Each pole of a 400 V, 16 A switch is closed by a bar that joins two fixed contacts. Datum: the bar's centre, y along it.

- Contact tips, 5 mm across, are welded on at y ±8.
- The bar rides in a plastic carrier 6 mm thick along y. It enters through a window 5.6 mm wide and 3.7 mm high, then shifts into a part 4.4 mm wide, where it works and must not slide out lengthwise.
- A spring 4 mm across presses on the middle of its back with 4.8 N when closed.
- It must tilt a little, so that both tips share the force.
- Arc chamber: 8.3 mm wide, 25 mm long.
- Quantity: four a switch, 200,000 a year.

Copper ETP carries the current with little heat and takes the welded tips. At 200,000 a year the bar is a flat blank from a progressive die, 1.2 mm thick, 21.4 mm long and 5.2 mm wide.

The ends are wide enough for the 5 mm tips. The middle is cut in to 4 mm over a length of 6.6 mm. There it drops into the narrow part of the window, and the shoulders on both sides of the carrier keep it from sliding out. The extra 0.6 mm of length and 0.4 mm of width let it tilt until both tips bear.

The waist is the weakest section, for current and for bending. Its 4.8 mm² carry 16 A at 3.3 A/mm². The spring's 4.8 N on a 16 mm span gives 19 N mm, or 20 MPa, so the bar stays straight. The outer corners are rounded by 1 mm.

The model, in build123d:

```python
"""Bridge."""

from build123d import *

CUT = Mode.SUBTRACT
BREAK_Y = 8
CARRIER_H = 6
BRIDGE_L = 21.4
BRIDGE_W = 5.2
BRIDGE_WAIST = 4
BRIDGE_T = 1.2

with BuildPart() as bridge:
    with BuildSketch() as blank:
        Rectangle(BRIDGE_W, BRIDGE_L)
        with GridLocations(BRIDGE_W, 0, 2, 1):
            Rectangle(BRIDGE_W - BRIDGE_WAIST, CARRIER_H + 0.6, mode=CUT)
        fillet([v for v in blank.vertices() if abs(v.Y) > BREAK_Y], 1)
    extrude(amount=BRIDGE_T)

result = bridge.part
```
